At the back of a home robot, this part holds the main switch and the emergency stop button in a 96 × 60 mm window of a 3 mm ABS shell, centred 585 mm above the floor; the shell's outside is 83 mm behind the robot's axis. The switch snaps into a 19.3 × 13.1 mm cut-out in a 2 mm wall, 32 mm to one side. The button has a 16 mm thread, a 29 mm head and 30 mm of body, seats 100 mm behind the axis and 596 mm up, faces upward 30° from the vertical and may be struck with 200 N. Here the shell is also fixed to two steel flanges, 32 mm behind the axis, with M4 nuts at ±69 mm, 585 mm up; it may stand 2 mm high or low, and must stay in line with the front shell at the axis. We need 200 a year.

Four jobs in one place make a shape that would need a costly mould, so I print it in PA12 and glue it inside the shell.

The switch sits on the floor of a sunk tray, about 10 mm below the surface, where it isn't knocked by accident. The floor is 3.5 mm thick and thinned to 2 mm behind the switch for its snap wings.

The button gets a rounded ledge, 38 mm wide, that stands out through the window. It has 3 mm walls and is open to the inside for the button's body.

Two wells reach in to the steel flanges, so the M4 screws clamp a 4 mm floor and don't pull on the thin shell. Wells and holes are slots with 2 mm of travel up and down.

A band 20 mm high follows the shell's inside for the glue, and its ends run 8 mm past the seam to keep the front shell in line.

CAD program (CadQuery, mm):

```python
"""Switch panel. Glued in the rear shell: a sunk panel for the main switch, the stop button's ledge, the slotted wells of the upper screws, tongues behind the seam."""

import math
import cadquery as cq

Z = cq.Vector(0, 0, 1)
CLEAR = {2.2: 2.5, 2.9: 3.2, 3: 3.4, 3.5: 4, 4: 4.5, 5: 5.5}  # clearance holes
WALL = 3  # formed shells
LEAD = 0.5  # gap between the ledge's underside and the window's lower edge
GLUE = 0.1  # bond line
EASE = 0.3  # play of a printed fit
TORSO = [
    (165, 131, 131, 131, 2.05, 2.05), (173, 127, 127, 127, 2.05, 2.05), (200, 114, 115, 114, 2.05, 2.05),
    (225, 104, 106, 104, 2.1, 2.1), (258, 97, 99, 95, 2.1, 2.1), (300, 94, 98, 88, 2.1, 2.15),
    (340, 94, 110, 85, 2.05, 2.2), (380, 97, 131, 85, 2.05, 2.3), (420, 102, 155, 86, 2.35, 2.4),
    (445, 106, 174, 87, 2.6, 2.45), (470, 109, 180, 87, 2.85, 2.5), (500, 111, 172, 87, 3.1, 2.5),
    (530, 112, 157, 86, 3.25, 2.6), (560, 112, 136, 85, 3.3, 2.6), (590, 110, 113, 83, 3.3, 2.6),
    (615, 108, 92, 80, 3.25, 2.6), (635, 105, 76, 78, 3.15, 2.6), (665, 100, 53, 73, 3, 2.6),
    (680, 96, 43, 68, 2.9, 2.6), (690, 90, 36, 62, 2.7, 2.5), (697, 82, 30, 55, 2.5, 2.4), (703, 71, 22, 45, 2.3, 2.3)]
TORSO_DRAFT = 2
PORT_Z = 258
WAIST_BOSS_X = 46
RIB_H = 20
TONGUE = 8
WELL_BORE = 9
SHELL_PLAY = 2
PANEL_Z, PANEL_Y, PANEL_T, PANEL_WINDOW, SWITCH_X = 585, 72, 3.5, (96, 60, 8), 32
STOP_LEAN, STOP_D, LEDGE_R = 30, 16, 19
STOP = cq.Plane(cq.Location((0, 100, 596), (1, 0, 0), -STOP_LEAN))
RAIL_HALF = 32
RAIL_SCREW_X = 69


def even(rows, count):
    """Rows at even steps, on curves that pass through the given ones without overshoot."""
    steps = [math.hypot(b[0] - a[0], max(abs(v - u) for u, v in zip(a[1:], b[1:]))) for a, b in zip(rows, rows[1:])]
    rates = [[(v - u) / h for u, v in zip(a, b)] for a, b, h in zip(rows, rows[1:], steps)]
    slopes = [rates[0], *([2 * p * q / (p + q) if p * q > 0 else 0 for p, q in zip(a, b)] for a, b in zip(rates, rates[1:])), rates[-1]]
    out = []
    for i in range(count):
        s, k = i * sum(steps) / (count - 1), 0
        while k < len(steps) - 1 and s > steps[k]:
            s, k = s - steps[k], k + 1
        t, h = s / steps[k], steps[k]
        out.append([(1 + 2 * t) * (1 - t) ** 2 * a + t * (1 - t) ** 2 * h * p + t * t * (3 - 2 * t) * b + t * t * (t - 1) * h * q
                    for a, b, p, q in zip(rows[k], rows[k + 1], slopes[k], slopes[k + 1])])
    return out


def arch(half, deep, full, draft=0, spans=16):
    """Evenly spaced points on half a superellipse, from +x over +y to -x; its sides lean in by draft."""
    turns = [k * math.pi / 400 for k in range(401)]
    rise = [deep * math.sin(t) ** (2 / full) if 0 < k < 400 else 0 for k, t in enumerate(turns)]
    fine = [cq.Vector((half - math.tan(math.radians(draft)) * r) * math.copysign(abs(math.cos(t)) ** (2 / full), math.cos(t)), r, 0)
            for t, r in zip(turns, rise)]
    run = [0]
    for a, b in zip(fine, fine[1:]):
        run.append(run[-1] + (b - a).Length)
    points = [fine[0]]
    for k in range(1, spans):
        s = run[-1] * k / spans
        i = sum(r <= s for r in run) - 1
        points.append(fine[i] + (fine[i + 1] - fine[i]) * ((s - run[i]) / (run[i + 1] - run[i])))
    return [*points, fine[-1]]


def spline(points):
    return cq.Edge.makeSpline(points, parameters=[float(k) for k in range(len(points))])


def lofted(arches, wall=0):
    """A solid through level arches, each closed by its chord; with wall, the room inside that skin."""
    sections = []
    for i, line in enumerate(arches):
        curve, chord, points = spline(line), (line[-1] - line[0]).normalized(), []
        hand = math.copysign(1, (line[len(line) // 2] - line[0]).cross(chord).z)
        for k, p in enumerate(line):
            inward = {0: chord, len(line) - 1: chord * -1}.get(k, Z.cross(curve.tangentAt(float(k), mode="parameter")) * hand)
            up = arches[min(i + 1, len(arches) - 1)][k] - arches[max(i - 1, 0)][k]
            points.append(p + inward * (wall * math.hypot(1, up.dot(inward) / up.z)))
        sections.append(cq.Wire.assembleEdges([spline(points), cq.Edge.makeLine(points[-1], points[0])]))
    return cq.Solid.makeLoft(sections)


def torso_arches(rows, side, count):
    """The front (-1) or rear (+1) halves of the body's sections."""
    halves = even([(r[0], r[1], r[2 + (side > 0)], r[4 + (side > 0)]) for r in rows], count)
    return [[cq.Vector(p.x, side * p.y, z) for p in arch(half, deep, full, TORSO_DRAFT)] for z, half, deep, full in halves]


def torso_half(side, wall=0):
    return cq.Workplane(obj=lofted(torso_arches(TORSO, side, 40), wall))


def rear_screws():
    return [(s * x, z) for x, z in ((WAIST_BOSS_X, PORT_Z), (RAIL_SCREW_X, PANEL_Z)) for s in (1, -1)]


def rib_band(side, z, gap=GLUE, reach=200):
    """A hoop on the inside of one body shell, as far as reach from the seam."""
    return (
        torso_half(side, WALL + gap)
        .intersect(cq.Workplane("XY", origin=(0, 0, z)).box(300, 2 * reach, RIB_H))
        .cut(torso_half(side, 2 * WALL))
    )


def stop_ledge(wall=0):
    """The stop button's ledge, which stands out through the shell's window; with wall, the room in it."""
    floor = PANEL_Z - PANEL_WINDOW[1] / 2 + LEAD + wall
    radius = LEDGE_R - wall
    ledge = (
        cq.Workplane(STOP)
        .workplane(offset=-wall)
        .pushPoints([(0, -2 * LEDGE_R)])
        .slot2D(4 * LEDGE_R + 2 * radius, 2 * radius, 90)
        .extrude(-4 * LEDGE_R)
    )
    if not wall:
        ledge = ledge.faces(cq.selectors.DirectionMinMaxSelector(STOP.zDir)).edges().fillet(2)
    return ledge.intersect(
        cq.Workplane("XY", origin=(0, PANEL_Y - 1 - 2 * wall, floor)).box(100, 100, 100, centered=(True, False, False))
    )


def window_block(y, width, height, radius):
    """A block with rounded corners, from y to the rear."""
    return cq.Workplane("XZ", origin=(0, y, PANEL_Z)).rect(width, height).extrude(-30).edges("|Y").fillet(radius)


def wells(y, width):
    """Upright slots at the upper screws, from y to the rear."""
    return (
        cq.Workplane("XZ", origin=(0, y, 0))
        .pushPoints(rear_screws()[2:])
        .slot2D(2 * SHELL_PLAY + width, width, 90)
        .extrude(-100)
    )


part = (
    window_block(PANEL_Y - PANEL_T, PANEL_WINDOW[0] + 8, PANEL_WINDOW[1] + 8, PANEL_WINDOW[2] + 4)
    .union(wells(RAIL_HALF, WELL_BORE + 4))
    .intersect(torso_half(1, WALL + 0.5))
    .union(rib_band(1, PANEL_Z))
    .union(rib_band(-1, PANEL_Z, 0.3, TONGUE))
    .cut(window_block(PANEL_Y, *PANEL_WINDOW))
    .union(stop_ledge())
    .cut(stop_ledge(WALL))
    .cut(cq.Workplane(STOP).circle(STOP_D / 2 + EASE).extrude(-2 * WALL))
)

part = part.cut(
    cq.Workplane("XZ", origin=(-SWITCH_X, PANEL_Y, PANEL_Z)).rect(19.3, 13.1).extrude(PANEL_T)  # rocker switch
).cut(
    cq.Workplane("XZ", origin=(-SWITCH_X, PANEL_Y - 2, PANEL_Z)).rect(24, 17).extrude(PANEL_T)  # its wings snap behind a wall of 2
)

for y, width in ((RAIL_HALF + 4, WELL_BORE), (RAIL_HALF, CLEAR[4] + EASE)):
    part = part.cut(wells(y, width))

result = part
```
